At each side of a welded cabinet frame, top and bottom, a member must join the front and rear uprights, which stand 344 mm apart; their outer walls, 1.5 mm thick and flush with the frame's side face, begin 22 mm from the frame's end, on solid corner blocks; their inner webs, 42 mm in from the frame's side face, end 7 mm short of that gap. Floor sheets end 63 mm in from the side face, lie 1.5 mm above the frame's lower end, and are screwed from above on a line 74 mm in, at 15 and 119 mm either side of the member's middle. A mounting plate, about 177 kg with everything on it, rests on two lower members, 50 mm above the frame's end and with its face 19 mm in front of the rear uprights, which puts 177 x 9.81 / 2 = 868 N on each, and cable rails, M6 earth lugs and the 30 mm wide feet of a copper earth bar are fixed at that height too; 2400 are needed yearly, without dedicated press tools.

The member carries a plate at one height and a floor at another, so I make it a channel: a 50 mm web with a flange at each level. It is 1.5 mm DC01, punched, folded twice and powder coated with the welded frame.

The upper flange is 60 mm wide and the lower one 85 mm. The floor screws, 74 mm in, therefore have their axes 14 mm past the upper flange and can be driven from above.

Tongues 22 mm long run on from the upper flange at both ends. They cross the 7 mm gap and lie along 15 mm of each upright's web, where they are welded.

The tongues alone don't hold the plate. It stands so near the rear uprights that almost all of the 868 N crosses the gap on one tongue: 868 x 7 / 2 = 3038 N mm on 18 x 1.5² / 6 = 6.75 mm³ makes 450 MPa, and DC01 yields by 280. I therefore have both ends of the web butt welded to the uprights' outer walls too, and ground flush. The 24 mm of seam above the corner block, 1.5 mm thick, then carries the load at 868 / 36 = 24 MPa in shear. The plate's 19 mm from the seam add at most 868 x 19 = 16 492 N mm on 1.5 x 24² / 6 = 144 mm³, or 115 MPa in bending, and even the softest DC01 bears 140.

Two rows of slots and screw holes at 25 mm pitch take rails and cable ties. Five M6 collars, 3 mm deep, give earth screws three turns, where the bare sheet would give one and a half. I have their threads, and the upper face under the whole of each lug and foot, masked before coating, since powder would insulate them. All holes mirror about the middle, so one piece fits both sides, top and bottom.

The model, in CadQuery:

```python
"""Depth member."""

import cadquery as cq

FRAME_D = 464  # 500 over doors and rear panel
SHEET = 1.5
BEND_R = 2  # inside radius
PITCH = 25  # of the frame holes
FRAME_SLOT = (10, 12.5)
POST_W = 42
POST_D = 60
MEMBER_H, MEMBER_W, LEDGE, TONGUE = 50, 60, 85, 22  # depth members
MEMBER_ROWS = (24, 49)
LEDGE_ROW = 74
PILOT = 4.2
SIDE_STRAP_Y, ROOF_STRAP_Y = 100, 150  # earth lugs, from the middle of their members
EARTH_THREAD = 3  # sheet and extruded collar hold three turns of an earthing screw M6
EARTH_POINTS = [(MEMBER_ROWS[0], s * SIDE_STRAP_Y) for s in (-1, 1)] + [(MEMBER_ROWS[1], k * ROOF_STRAP_Y) for k in (-1, 0, 1)]
FLOOR_YS = (113, 247, 351)  # middles of the floor sheets, from the frame's front
BOTH = (-1, 1)


def row(reach, pitch=PITCH, between=False):
    """Places at even pitch within reach of the middle: through it, or halfway between those."""
    count = int(reach // pitch) + 1
    return [at for k in range(-count, count + 1) if abs(at := (k + 0.5 * between) * pitch) <= reach]


reach = FRAME_D / 2 - POST_D
top = cq.Workplane("XY", origin=(0, 0, MEMBER_H))

# channel; both ends of its web are butt welded to the uprights' outer walls, and ground flush
member = (
    cq.Workplane("XZ")
    .polyline([
        (MEMBER_W, MEMBER_H), (0, MEMBER_H), (0, 0), (LEDGE, 0),
        (LEDGE, SHEET), (SHEET, SHEET), (SHEET, MEMBER_H - SHEET), (MEMBER_W, MEMBER_H - SHEET),
    ])
    .close()
    .extrude(reach, both=True)
    .edges("|Y").filter(lambda e: abs(e.Center().x - SHEET) < 0.01).fillet(BEND_R)
    .edges("|Y").edges("<X").fillet(BEND_R + SHEET)
)

# tongues, welded to the uprights' webs
tongues = (
    top.moveTo((POST_W + MEMBER_W) / 2, 0)
    .rect(MEMBER_W - POST_W, 2 * (reach + TONGUE))
    .extrude(-SHEET)
)

slots = (
    top.pushPoints([(x, y) for x in MEMBER_ROWS for y in row(reach - 15, between=True)])
    .rect(*FRAME_SLOT)
    .extrude(-SHEET)
)
pilots = (
    top.pushPoints([(x, y) for x in MEMBER_ROWS for y in row(reach - 15)])
    .circle(PILOT / 2)
    .extrude(-SHEET)
)
ledge_pilots = (
    cq.Workplane("XY")
    .pushPoints(sorted({(LEDGE_ROW, s * (y - FRAME_D / 2)) for y in FLOOR_YS for s in BOTH}))
    .circle(PILOT / 2)
    .extrude(SHEET)
)

# Holes that are extruded away from a face and tapped M6.
# Masked before coating: their threads, and the upper face under the whole of each lug and earth bar foot.
collars = top.pushPoints(EARTH_POINTS).circle((6 + SHEET) / 2).extrude(-EARTH_THREAD)
threads = top.pushPoints(EARTH_POINTS).circle(6 / 2).extrude(-EARTH_THREAD)

result = (
    member.union(tongues)
    .cut(slots)
    .cut(pilots)
    .cut(ledge_pilots)
    .union(collars)
    .cut(threads)
)
```
